Behind a stage's cable socket lie open solder joints, and this cover closes them in from above, the side and the front. With x from the stage's centreline, y forward from the socket panel's outer face and z from the bench, the panel is 1.5 mm thick, reaches x 35.5 and z 26.5, and has a foot out to x 35 that ends in a lip at y 16.2 to 17.7, up to z 16.1; a grommet in the lip at x 28.5, z 15 has 5.6 mm flanges and a 4 mm groove, and could slip out upwards. A motor plate stands on the left up to x 20.5, the socket's nut reaches x 34.8 and z 25.3, and an M2 thread faces outward at x 35.2, y 8.4, z 4.7, in the end of an arm that the motor plate reaches out under the foot at z 2.5 to 7. Keep within x 45 and z 30; 500 a year.

It carries no load, so thin sheet will do: 304 stainless, 0.8 mm, laser-cut flat and bent twice. That needs no tool of its own at 500 a year.

The top lies level with the panel at z 26.5, and the side stands at x 35.2 to 36, which leaves 0.4 mm beside and above the socket's nut. The rear edge stays 0.2 mm off the panel and the left edge 0.2 mm off the motor plate.

In front a flap comes down to z 17.2, in line with the lip. It slides in sideways between the grommet's flanges, 0.2 mm above the groove, and so keeps the grommet from climbing out. The side runs down into a tab 7 mm wide, with a 2.4 mm hole for the M2 screw. The flap stops short of the side's bend, so the two bends do not meet at the corner.

The model, in build123d:

```python
"""Connector cover. An angle over top and side, with a flap bent down in front. Its rear edge lies on y = 0."""

from build123d import *

EDGE = 0.3  # the tab reaches this far below the motor plate's arm
CLEAR = {1.6: 1.8, 2: 2.4, 2.5: 2.9, 3: 3.4, 4: 4.5}  # ISO 273 medium clearance holes
PANEL_T = 1.5
PANEL_LOW = 7
PANEL_TOP = 26.5
HOOD_T, HOOD_LEFT, HOOD_RIGHT, HOOD_L, HOOD_GAP = 0.8, 20.7, 36, 16, 0.2
HOOD_Y = PANEL_T + HOOD_GAP
LEDGE_X = HOOD_RIGHT - HOOD_T
LEDGE_LOW = 2.5
HOOD_FLAP_LOW, HOOD_SCREW, HOOD_TAB = 17.2, (8.4, 4.7), 7  # the cover's tab is screwed to the arm's end
UP = (Align.CENTER, Align.CENTER, Align.MIN)
CUT = Mode.SUBTRACT


def rod(d, z0, z1, mode=Mode.ADD):
    """A cylinder from z0 to z1 at each current location."""
    with Locations((0, 0, z0)):
        Cylinder(d / 2, z1 - z0, align=UP, mode=mode)


def slab(x0, y0, z0, x1, y1, z1, mode=Mode.ADD):
    """A box between two corners."""
    with Locations((x0, y0, z0)):
        Box(x1 - x0, y1 - y0, z1 - z0, align=Align.MIN, mode=mode)


def span(x0, y0, x1, y1, mode=Mode.ADD):
    """A rectangle between two corners."""
    with Locations((x0, y0)):
        Rectangle(x1 - x0, y1 - y0, align=Align.MIN, mode=mode)


def face_at(origin, out):
    """A place on a face whose normal is out."""
    return Plane(origin=origin, z_dir=out).location


bend, tab = 2 * HOOD_T, HOOD_SCREW[0] - HOOD_Y
with BuildPart() as cover:
    with BuildSketch(Plane.XZ) as section:
        span(HOOD_LEFT, PANEL_LOW, HOOD_RIGHT, PANEL_TOP)
        span(HOOD_LEFT, PANEL_LOW, LEDGE_X, PANEL_TOP - HOOD_T, CUT)
        fillet(section.vertices().sort_by_distance((LEDGE_X, PANEL_TOP - HOOD_T))[0], HOOD_T)
        fillet(section.vertices().sort_by_distance((HOOD_RIGHT, PANEL_TOP))[0], bend)
    extrude(amount=bend + HOOD_GAP - HOOD_L)
    slab(LEDGE_X, 0, PANEL_LOW, HOOD_RIGHT, HOOD_L, PANEL_TOP - bend - HOOD_GAP)
    slab(LEDGE_X, tab - HOOD_TAB / 2, LEDGE_LOW - EDGE, HOOD_RIGHT, tab + HOOD_TAB / 2, PANEL_LOW)
    with BuildSketch(Plane.YZ.offset(HOOD_LEFT)) as flap:
        span(0, HOOD_FLAP_LOW, HOOD_L, PANEL_TOP)
        span(0, HOOD_FLAP_LOW, HOOD_L - HOOD_T, PANEL_TOP - HOOD_T, CUT)
        fillet(flap.vertices().sort_by_distance((HOOD_L - HOOD_T, PANEL_TOP - HOOD_T))[0], HOOD_T)
        fillet(flap.vertices().sort_by_distance((HOOD_L, PANEL_TOP))[0], bend)
    extrude(amount=HOOD_RIGHT - bend - HOOD_GAP - HOOD_LEFT)
    with Locations(face_at((LEDGE_X, tab, HOOD_SCREW[1]), (1, 0, 0))):
        rod(CLEAR[2], 0, HOOD_T, CUT)

result = cover.part
```
